The robot's control box must stay dry under a dripping deck. Please design the seal between its rim and its flat lid.

Measured from the box's centre, the walls' outer faces are at x = ±174 and y = ±181. The rim turns outward from there to ±191 and ±198, and its bend takes up the first 2 mm. Twelve M4 screws pass through the rim: at x = ±183 with y = −140, 0 and 140, and at y = ±190 with x = −140, 0 and 140. The rim is bent and welded sheet, so it is not perfectly flat. The lid is opened for service and the seal should stay on the box. 50 a year.

A bent and welded rim needs a soft seal that follows its waves under light screw force. Closed-cell foam does this and takes up no water. Its adhesive back keeps it on the box when the lid comes off.

It is cut in one piece from 3 mm sheet, so there are no joints at the corners to leak. Screwed down to 2 mm it is squeezed by a third, which leaves some travel for high and low spots.

The outside follows the rim, 382 × 396 mm. The opening is 352 × 366 mm, 2 mm outside the walls, so the foam lies on the flat and not on the bend. That leaves a band 15 mm wide. The twelve 5.5 mm screw holes keep more than 4 mm of foam on their inner side, so water at a screw still meets a seal.

The model, in FreeCAD:

```python
"""Lid gasket."""

import FreeCAD as App
import Part
from FreeCAD import Vector

BOX = 2
BOX_SIZE = (348, 362)
BOX_FLANGE = 17
LID_GASKET = 3
LID_SCREW = 9
LID_PITCH = 140
AFT = (1, 0, 0)
FORE = (-1, 0, 0)
RIGHT = (0, 1, 0)
LEFT = (0, -1, 0)
LID_SCREWS = [(x * (BOX_SIZE[0] / 2 + LID_SCREW) + y * k * LID_PITCH, y * (BOX_SIZE[1] / 2 + LID_SCREW) + x * k * LID_PITCH)
              for x, y, _ in (AFT, RIGHT, FORE, LEFT) for k in (-1, 0, 1)]


def make_rounded_plate(length, width, thickness, radius):
    plate = Part.makeBox(length, width, thickness, Vector(-length / 2, -width / 2, 0))
    corners = [e for e in plate.Edges if e.BoundBox.ZLength > thickness / 2]
    return plate.makeFillet(radius, corners)


def make_lid_blank(thickness):
    lid = make_rounded_plate(*[size + 2 * BOX_FLANGE for size in BOX_SIZE], thickness, 4)
    holes = [Part.makeCylinder(5.5 / 2, thickness, Vector(x, y, 0)) for x, y in LID_SCREWS]
    return lid.cut(holes)


gasket = make_lid_blank(LID_GASKET)
gasket = gasket.cut(make_rounded_plate(*[size + 2 * BOX for size in BOX_SIZE], LID_GASKET, 4))

result = gasket
Part.show(result)
```
